- Needed: 1,500 a year, for the fast planetary stage of a robot joint.
- Job: hold one end of three planet pins, and carry the plate that holds the other end.
- Datum: the plate's underside; heights run away from it.
- Planets: 21 mm across the teeth, at radius 18 mm and 60°, 180° and 300°. With washers and play they reach 7.3 mm. They mesh with a ring outside and a sun inside.
- Pins have 4 mm ends.
- The plate has three 4 mm dowel holes at radius 17 mm (0°, 120°, 240°) and six M2.5 screw holes at radius 20.3 mm, 15° to each side of these.
- The plate's holes for dowels and pins are 4.03 mm, each placed within a 0.025 mm zone.
- A shaft and sun up to 17.4 mm across turn in the middle.
- A fixed floor lies at 9.8 mm, inside a 50.2 mm bore.
- Peak: 39 N m, 724 N a pin; about 450 rpm.
- Any spider must take any plate.

The planets leave three gaps, and that is where the posts go. From a turned 48 mm blank of 7075-T6, three rooms of 11.2 mm radius are milled 7.3 mm deep, 0.7 mm clear of the tooth tips. They break through inward to the sun and outward to the ring, and leave a 2 mm floor.

The floor ends 0.5 mm short of the fixed one. It holds the pressed pins: if each end takes half of 724 N, that is 362 / (4 × 2) = 45 MPa, easy for this alloy. Aluminium also keeps down the mass that turns with the stage.

Dowels in the posts carry torque to the plate, so the screws only clamp. The dowel holes lie 6 mm from the 22 mm bore's edge, or 1.5 diameters. All holes are cut in the same set-up; those for dowels and pins are reamed within 0.025 mm. The zones of two mating holes add up to 0.05 mm, but an m6 dowel, up to 4.012 mm across, has as little as 0.018 mm of play in a 4.03 mm hole, so some plates wouldn't go on. Even a perfect spider would leave the plate's own 0.025 mm to take up. The plate's designer is therefore asked to ream its holes for dowels and pins to at least 4.07 mm. That would give 4.07 - 4.012 = 0.058 mm of play, and any spider would take any plate. Until the plate is changed, this need isn't met, and neither part should be made. Retaining compound fills the play; in the spider, dowels and pins stay a press fit.

The part in FreeCAD (millimetres):

```python
"""Input spider. z = 0 is the outer face of its floor, and z rises to the plate's underside at 9.3, from which the brief measures down.
Heights in the constants are the product's: 33.6 more than z."""

import math

import FreeCAD as App
import Part
from FreeCAD import Vector

EDGE, SEAM = 0.3, 0.15  # chamfers: the blank's corners, and the mouths of the dowel and pin holes
PIN_PRESS = 0.01
END_PLAY = 0.2
SHIM_T = 0.3
PITCH = {2: 0.4, 2.5: 0.45, 3: 0.5, 5: 0.8}  # ISO 261 coarse threads
INPUT_RING_Z = 38
INPUT_CARRIER_Z = 42.9
INPUT_CAGE = (5, 8, 8)
POST_ANGLES, PLANET_ANGLES = range(0, 360, 120), range(60, 360, 120)
INPUT_MODULE = 0.6
INPUT_TEETH = (27, 33, 93)
INPUT_PIN_R = INPUT_MODULE * sum(INPUT_TEETH[:2]) / 2
SPIDER_T = 2
INPUT_CARRIER_D = 48
PLANET_HUB_L = 2
INPUT_PLANET_Z = INPUT_RING_Z - PLANET_HUB_L
INPUT_ROOM = (INPUT_PLANET_Z - SHIM_T - END_PLAY / 2, INPUT_PLANET_Z + INPUT_CAGE[2] + SHIM_T + END_PLAY / 2)
PIN_END_D = 4
INPUT_ROOM_R = 11.2
SUN_ROOM_D = 22
BACK_SCREW_R = 20.3
BACK_TAP = 6.5
BACK_SCREW_ANGLES = [a + side * 15 for a in POST_ANGLES for side in (-1, 1)]
POST_DOWEL_D, POST_DOWEL_L, POST_DOWEL_OUT = 4, 8, 2.3
POST_DOWEL_R = SUN_ROOM_D / 2 + 1.5 * POST_DOWEL_D
POST_DOWEL_HOLE = POST_DOWEL_L - POST_DOWEL_OUT
SPIDER_BASE = INPUT_ROOM[0] - SPIDER_T  # the height of its underside in the product

FLOOR = INPUT_ROOM[0] - SPIDER_BASE
TOP = INPUT_CARRIER_Z - SPIDER_BASE
DOWN = Vector(0, 0, -1)


def polar(r, angle, z):
    return Vector(r * math.cos(math.radians(angle)), r * math.sin(math.radians(angle)), z)


def circle_of(r, angles, z):
    return [polar(r, a, z) for a in angles]


def countersunk_hole(r, sink_r, depth, at):
    """A hole going down from a point, with a 45 degree chamfer at its mouth."""
    sink = sink_r - r
    mouth = Part.makeCone(sink_r, r, sink, at, DOWN)
    return mouth.fuse(Part.makeCylinder(r, depth - sink, at + DOWN * sink, DOWN))


def section():
    """Half section of the turned blank, with every corner chamfered."""
    outer, inner = INPUT_CARRIER_D / 2, SUN_ROOM_D / 2
    points = [
        (outer - EDGE, 0), (outer, EDGE), (outer, TOP - EDGE), (outer - EDGE, TOP),
        (inner + EDGE, TOP), (inner, TOP - EDGE), (inner, EDGE), (inner + EDGE, 0),
    ]
    points.append(points[0])
    return Part.Face(Part.makePolygon([Vector(r, 0, z) for r, z in points]))


spider = section().revolve(Vector(0, 0, 0), Vector(0, 0, 1), 360)

rooms = [Part.makeCylinder(INPUT_ROOM_R, TOP - FLOOR + 1, p)
         for p in circle_of(INPUT_PIN_R, PLANET_ANGLES, FLOOR)]
spider = spider.cut(rooms)

holes = [countersunk_hole((PIN_END_D - PIN_PRESS) / 2, PIN_END_D / 2 + SEAM, SPIDER_T + 1, p)
         for p in circle_of(INPUT_PIN_R, PLANET_ANGLES, FLOOR)]
holes += [countersunk_hole((POST_DOWEL_D - PIN_PRESS) / 2, POST_DOWEL_D / 2 + SEAM, POST_DOWEL_HOLE, p)
          for p in circle_of(POST_DOWEL_R, POST_ANGLES, TOP)]
for p in circle_of(BACK_SCREW_R, BACK_SCREW_ANGLES, TOP):
    tap = Part.makeCylinder(2.5 / 2, BACK_TAP, p, DOWN)
    core = Part.makeCylinder((2.5 - PITCH[2.5]) / 2, TOP + 1, p, DOWN)
    holes.append(tap.fuse(core))
for hole in holes:
    spider = spider.cut(hole)

result = spider.removeSplitter()
Part.show(result)
```
